- Seals the joint between the lower hull of a spray drone and the deck that closes it.
- The hull's ledge lies 2 mm below its rim. The deck lands on the rim, so the closed gap is 2 mm.
- Outer limit: the inside of the hull's wall, 1.8 mm within the half-outline (44, −130), (64, −100), (64, 95), (45, 128), in mm from the hull's middle.
- Inner limit: eight screw sockets, 9 mm across, at x ±54. Their edges reach x ±58.5. Between them the ledge ends at x ±58.7.
- Eight M3 screws in nylon pull the joint shut, so the closing force should stay below 10 N a screw.
- Hose spray outside, electronics inside. The deck comes off for repair.
- 80 a year.

Between the wall at x 62.2 and the sockets at 58.5 there is 3.7 mm. A strip 3 mm wide fits with 0.7 to spare at the sockets, so no screw pierces the seal. At the ledge's edge 0.5 is left, so the ledge carries the strip's full width.

I take soft closed-cell foam 3 mm thick. The 2 mm gap squeezes it by a third, which takes up the unevenness of two large nylon pieces. At that squeeze the foam presses with about 20 kPa. Round some 690 mm of joint that is 690 × 3 × 0.02 = 41 N, or 5 N a screw. A solid rubber ring would press much harder and bow the deck between screws.

It is cut by laser as one closed ring, so there is no butt joint to leak, and a new outline needs no die. The corners follow the hull's wall. An adhesive back holds it on the ledge while the deck is lowered.

The model, in CadQuery:

```python
"""Deck gasket."""

import cadquery as cq

GASKET_W = 3
GASKET_T = 3
WALL = 1.8
HULL_PLAN = [(44, -130), (64, -100), (64, 95), (45, 128)]


def plan(half, height, inset, corner=7):
    """A symmetric plan with round corners, extruded to height."""
    return (
        cq.Workplane("XY")
        .polyline(half + [(-x, y) for x, y in half[::-1]])
        .close()
        .offset2D(-inset, "intersection")
        .extrude(height)
        .edges("|Z")
        .fillet(corner - inset)
    )


half = HULL_PLAN
inset = WALL

result = plan(half, GASKET_T, inset).cut(plan(half, GASKET_T, inset + GASKET_W))
```
